- Renewable seat for a water check and stop valve, screwed into the floor of a tower and reached only through the tower's mouth, 43.5 across.
- Datum: the tower floor.
- Floor: M32×1.5 hole, 15.5 deep, with an O-ring bore 33 across and 5.5 deep whose lead-in opens to 34.6.
- Strainer: stands on the floor round the seat, 37 inside.
- Flat rubber seal, 31 across, closes on a lip 14 above the floor. Its metal cup, 31 inside and 34 outside, must land on the seat 1 mm below the lip.
- Flow: up to 150 L/min upward, with little loss.
- 8.6 bar, 82 °C, drinking water.
- Two in each valve: 3,000 a year.

The bore comes first: 24 mm gives 452 mm², so 150 L/min flows at 5.5 m/s and the velocity head is only 0.15 bar. It still leaves 2.5 mm of wall under the O-ring groove.

The part is turned from phosphor bronze, then a 30 mm hexagon is milled between 2.5 and 13 above the floor. A socket for that size passes the tower's mouth. The hexagon's top also does a second job: its corners reach 34.6, beyond the 29.4 mm lip, and there the seal's cup lands.

The lip stands 1 mm above it with broken edges, so it presses into the rubber without cutting.

At the bottom a 36.6 mm flange seats on the floor outside the lead-in and centres the strainer. Below it come the O-ring groove and 13.5 mm of spigot, 2 short of the hole's depth, so the flange always seats first.

CAD program (FreeCAD, mm):

```python
"""Seat."""

import FreeCAD as App
import Part
from FreeCAD import Vector
from math import cos, radians, sin

SEAT_M = (32, 1.5)
GLAND = 2
GROOVE = 3.5
NECK = 5
UNDERCUT = 1.5
EDGE, LEAD = 0.4, 1  # broken edge, thread chamfer
SEAT_AF, SEAT_FLANGE, SEAT_HEX, SEAT_H, SEAT_THREAD, SEAT_BORE, SEAT_LIP = 30, 2.5, 13, 14, 13.5, 24, 29.4  # its socket wrench passes the tower's mouth
STRAINER_D = 38
STRAINER_T = 0.5


def neck(thread):
    return thread[0] - 2 * UNDERCUT


def corners(af):
    return af / cos(radians(30))


def spigot(thread, length):
    """Profile under a shoulder at z = 0: a collar, the groove for an O-ring, then the thread."""
    d, collar = thread[0], neck(thread) + 2 * GLAND - 0.2
    return [(collar, 0), (collar, GROOVE - NECK), (neck(thread), GROOVE - NECK), (neck(thread), -NECK), (d - LEAD, -NECK), (d, -NECK - LEAD / 2),
            (d, LEAD - length), (d - 2 * LEAD, -length)]


def revolved(profile):
    """The solid between a profile of (diameter, z) points and the z axis."""
    points = [(0, profile[0][1]), *profile, (0, profile[-1][1]), (0, profile[0][1])]
    wire = Part.makePolygon([Vector(d / 2, 0, z) for d, z in points])
    return Part.Face(wire).revolve(Vector(0, 0, 0), Vector(0, 0, 1), 360)


STRAINER_SPIGOT = STRAINER_D - 2 * STRAINER_T - EDGE
SEAT_OUT = [(SEAT_LIP - 2 * EDGE, SEAT_H), (SEAT_LIP, SEAT_H - EDGE), (SEAT_LIP, SEAT_FLANGE),
            (STRAINER_SPIGOT - LEAD, SEAT_FLANGE), (STRAINER_SPIGOT, SEAT_FLANGE - LEAD / 2), (STRAINER_SPIGOT, 0), *spigot(SEAT_M, SEAT_THREAD)]

r = corners(SEAT_AF) / 2
points = [Vector(r * cos(radians(a)), r * sin(radians(a)), SEAT_FLANGE) for a in range(0, 360, 60)]
hexagon = Part.Face(Part.makePolygon(points + points[:1])).extrude(Vector(0, 0, SEAT_HEX - SEAT_FLANGE))

bore = revolved([(SEAT_BORE + 2 * EDGE, SEAT_H), (SEAT_BORE, SEAT_H - EDGE), (SEAT_BORE, -SEAT_THREAD)])

result = revolved(SEAT_OUT).fuse(hexagon).cut(bore).removeSplitter()
Part.show(result)
```
